One washer is wanted for two places on the shaft of a guitar tuning machine. The shaft is 3.93 mm in diameter.
- Inside the housing, it takes thrust between a turning steel shoulder and a fixed step. The shoulder is 6.0 mm across with a 0.2 mm root radius; the step lies between bores of 6.18 mm and 4.0 mm. The load is up to 190 N.
- Outside, it lies between a nylon washer, 6.2 mm across with a 4.2 mm bore, and the rim of a conical spring washer 6.1 mm across. The load is up to 140 N. The rim must not dig into the nylon.
- Movement is slow, by hand, in grease; the outer one is exposed to sweat.
- Quantity: 1,200,000 a year, two per machine.

Both places want a hard, flat ring, so one stamping serves for both. It is pierced and blanked from hard spring-steel strip, tumbled to take off the burrs and blackened.

The outside diameter of 6.1 mm enters the 6.18 mm bore and still reaches under the whole rim of the spring. The 4.2 mm bore passes the shaft freely. Its edge just meets the shoulder's root radius, so the tumbled corner matters there.

On the shoulder, the flat contact runs from about 4.3 to 6.0 mm, some 13.6 mm². The worst load gives 190/13.6 = 14 MPa, low for hard steel turned by hand. The thickness is 0.4 mm. The ring is 0.95 mm wide, more than twice that, so it blanks cleanly and stays flat.

The part in CadQuery (millimetres):

```python
"""Thrust washer."""

import cadquery as cq

WASHER_D, WASHER_BORE, WASHER_T = 6.1, 4.2, 0.4

result = (
    cq.Workplane("XY")
    .circle(WASHER_D / 2)
    .circle(WASHER_BORE / 2)
    .extrude(WASHER_T)
)
```
